The underside of a toy drone's body, with the lower half of its four arms, carries everything else. Datum: floor, mid-craft; y to the nose. Rotors (±70, ±58); arms 31° to x; u outward from each rotor axis.

- Canopy and tail cap: seam z 27, outline 118 × 40 together. Arm tops: seam z 29, 12–24 wide, root screw u −56.
- Feet: flat z 25, screws u 8.5 and −20.
- Drive carriers: 1.4 pegs, 8.5 either side of the axis; 7 mm motor in its 8.7 mm sleeve through at u −8.25, 4.7 mm shaft tube through at u 0, 0.85 mm web between the two.
- Light strips: z 27–31. Lamp boards: 1.5 holes, u −36.5 and −50.5.
- Battery bay: underside z 26.05, ears z 27; 1.4 screws (±16.3, −38.3), (±12.2, 33.4); 1.5 holes (16.6, −35.2), (−12.2, 30.2).
- Camera: 6 square, axis z 17.5; bezel seat y 56.4.
- Wi-Fi board: 18 × 28, 0.8 W, centre y 7, z 12.2.
- Landing: 3.75 N up per foot, u −8.
- 200,000 a year.

Landing loads bend the arms most at their roots, so the arms' lower halves are one piece with the belly and there is no joint there. It is one ABS moulding with 0.9 mm skins. The parting steps up along each arm, and one slide towards the nose forms the bezel's seat.

A thin trough alone would be weakest where the moment is greatest, at its root. A keel therefore runs from each arm into the belly, about 2.4 mm wide beside the root screw's post and thinning outward as the moment falls. Two ribs across the belly tie left keels to right ones, with 5 mm haunches that take the notch out of the corners. The rear keels are cut back to clear the bay.

Body screws enter from below through wells in 5 mm posts, which also bear the bay. Four tabs, 2 mm high, lead the canopy onto the seam. Two cheeks and two ledges keep the square camera level. Fourteen belly slots, 18 × 1.9 mm, let air past the Wi-Fi board.

CAD program (build123d, mm):

```python
"""Lower shell."""

import functools
import math
from bisect import bisect
from itertools import accumulate
from build123d import *

WALL, THIN, STOUT, DRAFT = 0.9, 0.9, 1.05, 1  # skins; ribs, bosses and flat walls; the battery bay; degrees
PLAY = 0.1
ROOM = 0.3
LEAD_IN = 0.3  # on pegs, spigots and sockets
CLEAR_D = 1.6
HEAD_ROOM_D = 3.2
BOSS_D = 3.2
WELL_D = HEAD_ROOM_D + 2 * THIN
ROTOR_X, ROTOR_Y, ARM_ANGLE = 70, 58, 31
ROTORS = {"front left": (-1, 1, -1, 170), "front right": (1, 1, 1, -7), "rear right": (1, -1, -1, -125), "rear left": (-1, -1, 1, -8)}
SEAM = 27
BELT = 3
NOSE_Y = 59.4
NOSE_LEAN = 10
HULL = [(-47, 18.7, 46.4, 17), (-41, 19.4, 48.1, 15), (-25, 19.8, 50, 11.5), (0, 20, 51.5, 9), (25, 19.9, 50.6, 9), (40, 18.9, 48, 9),
        (48, 16.3, 44.4, 9.7), (54, 12.1, 39.2, 11.5), (57.5, 8.6, 34.9, 14.8), (60.5, 5, 30.6, 20.5)]
HULL_FULLNESS, TAIL = {1: 2.1, -1: 3.4}, (11.3, 0.65, 1)  # above and below the seam; the tail's length and bluntness in plan and height
BODY_SCREWS = [(x * side, y) for x, y in ((16.3, -38.3), (12.2, 33.4)) for side in (1, -1)]
BODY_SCREW_Z, EAR_T = 26, STOUT
BAY_PEGS = [(16.6, -35.2), (-12.2, 30.2)]  # beside two of the screw posts
GUSSET_X, TABS, TAB_H = 13.6, [(0, 19.1), (47, 15.6)], 2  # the ribs under the bay's front hoop; y and outer x of the tabs that locate the canopy
BELLY_VENT_XS, BELLY_VENT_YS, BELLY_VENT_L, BELLY_VENT_W = (-10.4, -7.4, -3, 0, 3, 7.4, 10.4), (13, -13), 18, 1.9  # air comes in under the Wi-Fi board and leaves under the battery
LENS_Z = 17.5
LENS_SEAT_Y = 56.4
LENS_WALL = 1.6
SCOOP_D = 12
BEZEL_BORE = 7.6
CAMERA_W = 6
CAMERA_NEST = 2.6
ARM_SEAM = 29
DECK = 25
ARM = [(-72, 6.2, 36.5, 22.4, 2), (-52, 6.2, 36.4, 22.4, 2), (-32, 6.1, 35.5, 22.6, 2.1), (-22, 6.3, 35.1, 22.6, 2.3), (-14, 7.5, 35.5, 22.4, 2.7),
       (-7, 10.3, 36.6, 22, 3.2), (1, 11.9, 36.9, 22, 3.3)]
TROUGH_FULLNESS, POD_TIP = 3.5, {1: (12.7, 1.15, 0.6), -1: (12.7, 1.15, 0.35)}
KEEL_FROM, KEEL_STEP, KEEL_FLARE, TIE_TOPS, HAUNCH = -66.4, -63.4, -42, {1: 17.6, -1: 19}, 5  # the rib from a trough into the belly; the ribs that tie the front and the rear pair
STRIP_END = -32
STRIP_TOP = 31
STRIP_CORNER = 0.9
LAMP_PEGS = (-36.5, -50.5)
PEG_D = 1.5
POST_Y = 8.5
TIP_SCREW_X = 8.5
TAIL_SCREW_X = -20
CARRIER_POSTS, FOOT_SCREWS, FOOT_SPIGOT = [(0, POST_Y), (0, -POST_Y)], [(TIP_SCREW_X, 0), (TAIL_SCREW_X, 0)], 0.6
ROOT_SCREW_X, ROOT_SCREW_Z, ROOT_SEAT, ROOT_POST_TOP = -56, 29, 30, 31  # the screw and spigot that close an arm at its root
CLIP_X, CLIP_Y, CLIP_D = -25, 3.2, 1.2  # two pins that nip the motor's leads against the trough's walls
FOOT_TAIL = -27
MODULE = 0.3
PINION_TEETH = 11
GEAR_TEETH = 44
CENTRES = MODULE * (PINION_TEETH + GEAR_TEETH) / 2
MOTOR_D = 7
BUSH_D = 3
TAPE_T = 0.5
TAPE_L = 24
SLIDE_PLAY = 0.2
CASE_HALF = 14.1
CASE_NOSE = 17
CASE_Z = SEAM + PLAY
BAY_HALF = CASE_HALF + SLIDE_PLAY
BAY_STOP = CASE_NOSE + PLAY / 2
RAIL_Z = CASE_Z - STOUT
HOOPS = [(-27.5, -24.5), (13.5, BAY_STOP + STOUT)]
GUSSET_Y = BAY_STOP + STOUT / 2
WIFI_Y = 7
WIFI_Z = 12.2
ALONG_Y = Plane(origin=(0, 0, 0), x_dir=(0, 1, 0), z_dir=(0, 0, 1))


def tan(degrees):
    return math.tan(math.radians(degrees))


def discs(z, d, places=((0, 0),)):
    with BuildSketch(Plane.XY.offset(z)) as sketch:
        with Locations(*places):
            Circle(d / 2)
    return sketch.sketch


def panels(z, *boxes):
    """Rectangles at height z, each given as x0, x1, y0, y1."""
    with BuildSketch(Plane.XY.offset(z)) as sketch:
        for x0, x1, y0, y1 in boxes:
            with Locations(((x0 + x1) / 2, (y0 + y1) / 2)):
                Rectangle(abs(x1 - x0), abs(y1 - y0))
    return sketch.sketch


def outline(plane, *corners):
    with BuildSketch(plane) as sketch:
        with BuildLine():
            Polyline(*corners, close=True)
        make_face()
    return sketch.sketch


def pegs(z, d, places, length):
    """Locating pegs that stand on, or with a negative length hang from, height z."""
    with BuildPart() as part:
        extrude(discs(z, d, places), length)
        chamfer(part.edges().group_by(Axis.Z)[-1 if length > 0 else 0], LEAD_IN)
    return part.part


def arm_place(side, end):
    """An arm's own frame: the origin under the rotor, x outward along the arm."""
    return Location((side * ROTOR_X, end * ROTOR_Y, 0), (0, 0, math.degrees(math.atan2(end * tan(ARM_ANGLE), side))))


ARMS = [arm_place(side, end) for side, end, _, _ in ROTORS.values()]


def even(rows, count):
    """Rows at even steps, on curves that pass through the given rows and never overshoot them."""
    steps = [math.hypot(b[0] - a[0], max(abs(v - u) for u, v in zip(a[1:3], b[1:3]))) for a, b in zip(rows, rows[1:])]
    rates = [[(v - u) / h for u, v in zip(a, b)] for a, b, h in zip(rows, rows[1:], steps)]
    slopes = [rates[0], *([2 * p * q / (p + q) if p * q > 0 else 0 for p, q in zip(a, b)] for a, b in zip(rates, rates[1:])), rates[-1]]
    out = []
    for i in range(count):
        s, k = i * sum(steps) / (count - 1), 0
        while k < len(steps) - 1 and s > steps[k]:
            s, k = s - steps[k], k + 1
        t, h = s / steps[k], steps[k]
        out.append([(1 + 2 * t) * (1 - t) ** 2 * a + t * (1 - t) ** 2 * h * p + t * t * (3 - 2 * t) * b + t * t * (t - 1) * h * q
                    for a, b, p, q in zip(rows[k], rows[k + 1], slopes[k], slopes[k + 1])])
    return out


def steepness(rows, k, column):
    """How much wider than a wall is thick it lies across the rows, where that column slopes."""
    near = rows[max(k - 1, 0):k + 2]
    return max(math.hypot(1, (b[column] - a[column]) / (b[0] - a[0])) for a, b in zip(near, near[1:]))


def arch(x, half, high, fullness, base, draft=1.5, belt=0, flank=0, crown=0):
    """A half section across x, standing on (or hanging from) base. Fullness 2 is an ellipse, 4 nearly square. A belt is an upright band at its foot, which ends in a crease.
    With the wall's thickness at flank and crown it is the room inside, which reaches a little past the base."""
    lean = min(tan(draft) * abs(high), 0.6 * half)
    turns = [k * math.pi / 400 for k in range(401)]
    rise = [math.sin(t) ** (2 / fullness) if 0 < k < 400 else 0 for k, t in enumerate(turns)]
    fine = [Vector(x, (half - lean * r) * math.copysign(abs(math.cos(t)) ** (2 / fullness), math.cos(t)), base + high * r) for t, r in zip(turns, rise)]
    if flank:
        steps = [(b - a) * math.copysign(1, high) for a, b in zip(fine[:1] + fine, fine[1:] + fine[-1:])]
        fine = [point + Vector(0, -flank**2 * step.Z, crown**2 * step.Y) / math.hypot(flank * step.Z, crown * step.Y) for point, step in zip(fine, steps)]
        past = [Vector(0, way * lean, -high).normalized() * 0.4 for way in (1, -1)]
        fine = [fine[0] + past[0], *fine, fine[-1] + past[1]]
    run = [0, *accumulate((b - a).length for a, b in zip(fine, fine[1:]))]
    spots = [(bisect(run, s := run[-1] * k / 12) - 1, s) for k in range(1, 12)]
    points = [fine[0], *(fine[i] + (fine[i + 1] - fine[i]) * ((s - run[i]) / (run[i + 1] - run[i])) for i, s in spots), fine[-1]]
    ways = [Vector(0, -lean, way * high).normalized() * (run[-1] / 12) for way in (1, -1)]
    curve = Edge.make_spline(points, ways, parameters=list(range(13)), scale=False)
    if not belt:
        return Wire([curve, Edge.make_line(points[-1], points[0])])
    band = belt * math.tanh(high / 6)
    share = run[bisect(rise[:200], 1.07 * band / high)] / run[-1]
    dome, foot = curve.trim(share, 1 - share), half - band * tan(draft) * 0.7
    corners = [dome @ 1, Vector(x, -foot, base + band), points[-1], points[0], Vector(x, foot, base + band), dome @ 0]
    return Wire([dome, *(Edge.make_line(a, b) for a, b in zip(corners, corners[1:]))])


def half_body(rows, base, side, wall, dome, way, at=Plane.XY, belt=0):
    """A smooth half shell's solid through rows of x, half width, height and fullness, closed by a dome at its first (way -1) or last row. With a wall it is the room inside."""
    rows = [(*row, wall * steepness(rows, k, 1), wall * steepness(rows, k, 2)) for k, row in enumerate(rows)][::way]
    (x, half, high, n, flank, crown), (depth, plan, height) = rows[-1], dome
    rows += [(x + way * (depth - wall) * math.sqrt(1 - f * f), half * f**plan, high * f**height, n, flank * f**plan, crown * f**height)
             for f in (0.97, 0.93, 0.87, 0.8, 0.7, 0.6, 0.5, 0.4, 0.3, 0.2, 0.14)]
    rows = even(rows[::way], 32)
    return Solid.make_loft([at * arch(x, half, side * high, n, base, 1.5 * min(steepness(rows, k, 1), 4), belt, flank, crown) for k, (x, half, high, n, flank, crown) in enumerate(rows)])


@functools.cache
def hull(side, wall=0):
    """The fuselage above (1) or below (-1) its seam, with the flat on its nose."""
    rows = [(y, half, crown - SEAM if side > 0 else SEAM - belly, HULL_FULLNESS[side]) for y, half, crown, belly in HULL]
    with BuildPart() as body:
        add(half_body(rows, SEAM, side, wall, TAIL, -1, ALONG_Y, BELT if side > 0 and not wall else 0))
        split(bisect_by=Plane((0, NOSE_Y - wall, SEAM), z_dir=(0, -1, -side * tan(NOSE_LEAN))))
    return body.part


@functools.cache
def arm_body(side, wall=0):
    rows = [(x, half, ridge - ARM_SEAM, n) if side > 0 else (x, half, ARM_SEAM - under, TROUGH_FULLNESS) for x, half, ridge, under, n in ARM]
    return half_body(rows, ARM_SEAM, side, wall, POD_TIP[side], 1)


def strip_side(grow=0):
    """The light strip, seen from the side of the arm."""
    with BuildSketch(Plane.XZ) as sketch:
        with Locations((STRIP_END + grow, (SEAM + STRIP_TOP + grow) / 2)):
            RectangleRounded(50, STRIP_TOP - SEAM + grow, STRIP_CORNER, align=(Align.MAX, Align.CENTER))
    return sketch.sketch


@functools.cache
def trough(wall=0):
    """An arm's lower half, flat underneath where the foot sits; with a wall, its room."""
    with BuildPart() as body:
        add(arm_body(-1, wall))
        extrude(panels(DECK + wall, (FOOT_TAIL - wall, 20, -15, 15)), -5, mode=Mode.SUBTRACT)
        if not wall:
            extrude(strip_side(), 10, both=True, mode=Mode.SUBTRACT)
    return body.part


def lens_circle(y, d):
    with BuildSketch(Plane((0, y, LENS_Z), z_dir=(0, 1, 0))) as sketch:
        Circle(d / 2)
    return sketch.sketch


def body_screw_wells():
    with BuildPart() as wells:
        extrude(discs(BODY_SCREW_Z, HEAD_ROOM_D, BODY_SCREWS), -19, taper=-DRAFT / 2)
    return wells.part


def root_screw_well():
    with BuildPart() as well:
        extrude(discs(ROOT_SCREW_Z, HEAD_ROOM_D, [(ROOT_SCREW_X, 0)]), -8, taper=-DRAFT / 2)
    return well.part


def keel():
    """The rib that carries an arm's bending from the post at its root into the belly; it steps down under the battery's rails."""
    top = [(KEEL_FROM - 1, RAIL_Z), (KEEL_STEP, RAIL_Z), (KEEL_STEP + 0.1, SEAM + 1), (ROOT_SCREW_X - 3.5, ROOT_POST_TOP - 0.2), (ROOT_SCREW_X, ROOT_POST_TOP - 0.2), (ROOT_SCREW_X, SEAM), (LAMP_PEGS[0] + 1, SEAM)]
    flare = [(ROOT_SCREW_X, 1.2), (LAMP_PEGS[1] + 1, 1.1), (KEEL_FLARE, THIN / 2 - 0.1)]
    with BuildPart() as rib:
        extrude(panels(ROOT_POST_TOP, (KEEL_FROM, LAMP_PEGS[0], -THIN / 2, THIN / 2)), -24, taper=-DRAFT / 2)
        extrude(outline(Plane.XY.offset(SEAM), *flare, *[(x, -y) for x, y in flare[::-1]]), 6, dir=(0, 0, -1), taper=-DRAFT / 2)  # widest where the moment is greatest
        extrude(outline(Plane.XZ, *top, (top[-1][0], 0), (top[0][0], 0)), 2, both=True, mode=Mode.INTERSECT)
    return rib.part


def tie(end):
    """The rib across the belly between two keels; a haunch at each end takes the notch out of the corner."""
    (x, y, _), top = spot(arm_place(1, end), KEEL_FROM + 0.6, 0, 0), TIE_TOPS[end]
    side = [(x - HAUNCH - 2, top), (x - HAUNCH / 2 - 0.6, top + HAUNCH / 3), (x - 0.4, top + HAUNCH), (x + 1, top + HAUNCH), (x + 1, 0)]
    with BuildPart() as rib:
        extrude(panels(top + HAUNCH, (-x, x, y - THIN / 2, y + THIN / 2)), 8 - top - HAUNCH, taper=-DRAFT / 2)
        extrude(outline(Plane.XZ.offset(-y), *side, *[(-u, z) for u, z in side[::-1]]), 2, both=True, mode=Mode.INTERSECT)
    return rib.part


def trough_posts():
    """All that stands in a trough, and the two spigots under it that locate the foot."""
    lamp_pegs, root, tail = [(x, 0) for x in LAMP_PEGS], [(ROOT_SCREW_X, 0)], FOOT_SCREWS[1:]
    with BuildPart() as posts:
        add(keel())
        split(bisect_by=Plane.XY.offset(DECK))
        extrude(discs(SEAM, 2.6, lamp_pegs), -4, taper=-DRAFT)
        add(pegs(SEAM, PEG_D - PLAY, lamp_pegs, 3))
        extrude(discs(ROOT_POST_TOP, WELL_D, root), -8.1, taper=-DRAFT / 2)
        extrude(discs(ROOT_SEAT, BOSS_D + PLAY, root), 2, taper=-DRAFT, mode=Mode.SUBTRACT)  # these two sockets take the arm top's bosses
        extrude(discs(DECK + WALL, WELL_D, tail), 1, taper=DRAFT)
        extrude(discs(DECK + WALL, BOSS_D + PLAY, tail), 1, taper=-DRAFT, mode=Mode.SUBTRACT)
        add(pegs(DECK + WALL, CLIP_D, [(CLIP_X, CLIP_Y), (CLIP_X, -CLIP_Y)], 3))
        add(pegs(DECK, BOSS_D, FOOT_SCREWS, -FOOT_SPIGOT))
    return posts.part


def trough_holes():
    """For the motor with its leads, the shaft's tube, cooling air, the carrier's pegs and the screws."""
    with BuildPart() as holes:
        with BuildSketch(Plane.XY.offset(DECK - 1)):
            with Locations((-CENTRES, 0)):
                Circle(MOTOR_D / 2 + 2.7)
            SlotCenterToCenter(1, BUSH_D + 3)
            with Locations((5.1, 5.1), (5.1, -5.1)):
                Circle(2.7)
            with Locations(*FOOT_SCREWS):
                Circle(CLEAR_D / 2)
            with Locations(*CARRIER_POSTS):
                Circle(PEG_D / 2)
        extrude(amount=WALL + 1.2)
        add(root_screw_well())
        extrude(discs(ROOT_SCREW_Z, CLEAR_D, [(ROOT_SCREW_X, 0)]), 2)
    return holes.part


def spot(place, *point):
    return [round(v, 2) for v in (place * Pos(*point)).position]


seat, wall_y = SCOOP_D / 2 + 0.6, LENS_SEAT_Y - LENS_WALL
with BuildPart() as bezel_seat:
    extrude(panels(LENS_Z + seat, (-seat, seat, wall_y, 62)), -16, taper=-DRAFT / 2)
    fillet(bezel_seat.edges().group_by(Axis.Z)[-1].filter_by(Axis.Y), seat - 0.5)
with BuildPart() as camera_nest:  # two cheeks and two ledges keep the camera level
    x, back = CAMERA_W / 2 + 0.08, wall_y - CAMERA_NEST
    extrude(outline(Plane.XY.offset(LENS_Z + CAMERA_W / 2), (x, wall_y + 0.5), (x, back + 0.6), (x + 0.4, back), (x + THIN, back), (x + THIN, wall_y + 0.5)), 11, dir=(0, 0, -1), taper=-DRAFT / 2)
    extrude(panels(LENS_Z - CAMERA_W / 2 - PLAY / 2, (x - THIN, x + 0.2, back + 0.7, wall_y + 0.5)), -4, taper=-DRAFT / 2)
    mirror(about=Plane.YZ)
with BuildPart() as room:
    add(hull(-1, WALL))
    with Locations(*ARMS):
        add(trough(WALL))
    extrude(discs(SEAM + 1, WELL_D, BODY_SCREWS), -21, taper=-DRAFT / 2, mode=Mode.SUBTRACT)  # screw posts
    extrude(discs(SEAM + 1, 2, BAY_PEGS), -21, taper=-DRAFT / 2, mode=Mode.SUBTRACT)
    extrude(panels(RAIL_Z, *[(side * GUSSET_X, side * 21, GUSSET_Y - WALL / 2, GUSSET_Y + WALL / 2) for side in (1, -1)]), -19, taper=-DRAFT / 2, mode=Mode.SUBTRACT)
    tabs = [(side * (x - 1.6), side * (x + 2), y - THIN / 2, y + THIN / 2) for y, x in TABS for side in (1, -1)]
    extrude(panels(SEAM + 1, *tabs), -19, taper=-DRAFT / 2, mode=Mode.SUBTRACT)
    with Locations(*ARMS):
        add(keel(), mode=Mode.SUBTRACT)
    add([tie(end) for end in TIE_TOPS], mode=Mode.SUBTRACT)
    extrude(panels(WIFI_Z - TAPE_T, *[(x - THIN / 2, x + THIN / 2, WIFI_Y - TAPE_L / 3, WIFI_Y + TAPE_L / 3) for x in (-5, 5)]), -4, mode=Mode.SUBTRACT)  # the Wi-Fi board's ribs
    add([bezel_seat.part, camera_nest.part], mode=Mode.SUBTRACT)
with BuildPart() as shell:
    add(hull(-1))
    with Locations(*ARMS):
        add(trough())
    add(room.part, mode=Mode.SUBTRACT)
    with Locations(*ARMS):
        add(trough_posts())
        add(trough_holes(), mode=Mode.SUBTRACT)
    hoop = BAY_HALF + STOUT + PLAY + ROOM
    extrude(panels(RAIL_Z, (-hoop, hoop, *HOOPS[0])), 3, taper=-DRAFT, mode=Mode.SUBTRACT)  # the rear keels stand back from the bay's hoop
    for y, x in TABS:  # these lead the canopy onto the seam
        tab = [(x - 1.6, SEAM), (x, SEAM), (x - 0.05, SEAM + 0.8), (x - 0.8, SEAM + TAB_H), (x - 1.6, SEAM + TAB_H)]
        for side in (1, -1):
            extrude(outline(Plane.XZ.offset(-y), *[(side * u, z) for u, z in tab]), THIN / 2, both=True)
    add(pegs(SEAM, PEG_D - PLAY, BAY_PEGS, EAR_T + 0.8))
    with BuildSketch(Plane.XY.offset(WIFI_Z + 1)):
        with Locations(*[(x, y) for x in BELLY_VENT_XS for y in BELLY_VENT_YS]):
            SlotOverall(BELLY_VENT_L, BELLY_VENT_W, rotation=90)
    extrude(amount=-6, mode=Mode.SUBTRACT)
    add(body_screw_wells(), mode=Mode.SUBTRACT)
    extrude(discs(BODY_SCREW_Z, CLEAR_D, BODY_SCREWS), 2, mode=Mode.SUBTRACT)
    extrude(lens_circle(LENS_SEAT_Y, SCOOP_D - 1.5), 4, taper=-15, mode=Mode.SUBTRACT)
    extrude(lens_circle(wall_y - 0.4, BEZEL_BORE), 4, mode=Mode.SUBTRACT)

result = shell.part
```
